We need the main part of a transformer's magnetic core: the three-legged piece on which the coil sits.

The coil has 735 turns on 240 V at 50 Hz, and the flux density in the metal may not pass 1.5 T. Its former has a bore of 41.6 x 25.8 mm at the narrowest. On its support ribs it stands 37.8 mm high. Across the 25.8 mm direction it is 50.2 mm wide, and an outer leg passes on each side.

A straight closing bar, 76.2 mm long, 12.7 mm high and 41 mm deep, lies across all three leg ends. It is welded on along the two outer end seams, and the bead should not stand proud, since a label crosses it. Feet are welded underneath.

Iron losses heat a potted coil, so keep them low. The maker wants as little scrap as possible from the closing bar and this piece together. Volume: 40,000 a year.

Alternating flux calls for thin sheets, so the stack is 0.5 mm M400-50A, stamped and interlocked in the die to a depth of 41 mm.

The centre leg is 25.4 mm wide, which leaves 0.4 mm in the bore. Its gross section of 25.4 x 41 mm gives 240 / (4.44 x 50 x 735 x 0.00104) = 1.41 T, or about 1.46 T with the gaps between sheets. Each outer leg and the yoke carry half the flux, so they are half as wide, 12.7 mm.

The windows are 12.7 x 38.1 mm. The coil clears the outer legs by 0.3 mm a side and the closing bar by 0.3 mm. Two E sheets stamped face to face have windows that join into 76.2 x 12.7 mm, exactly one closing-bar sheet each, so the windows aren't scrap.

At the top of each outer face the sheets carry half of a flute 4 mm wide and 0.4 mm deep. The weld melts into this hollow.

CAD program (OpenSCAD, mm):

```openscad
// E stack.

$fn = 96;

CORE_W = 76.2;
STACK = 41;
LEG = CORE_W / 6;  // outer legs, yokes and windows
TONGUE = 2 * LEG;
WINDOW_H = 3 * LEG;
SEAM_W = 4;  // the hollow that the weld melts along each outer seam is stamped as a flute
SEAM_DEPTH = 0.4;
eps = 0.01;

// The section of the two weld flutes at that height.
module seam_flutes(z) {
    radius = SEAM_W * SEAM_W / (8 * SEAM_DEPTH) + SEAM_DEPTH / 2;
    for (side = [-1, 1])
        translate([side * (CORE_W / 2 + radius - SEAM_DEPTH), z])
            circle(r = radius);
}

rotate([90, 0, 90])
    linear_extrude(height = STACK, center = true)
        difference() {
            translate([-CORE_W / 2, 0])
                square([CORE_W, LEG + WINDOW_H]);
            for (side = [-1, 1])
                translate([side * (TONGUE + LEG) / 2 - LEG / 2, LEG])
                    square([LEG, WINDOW_H + eps]);
            seam_flutes(LEG + WINDOW_H);
        }
```
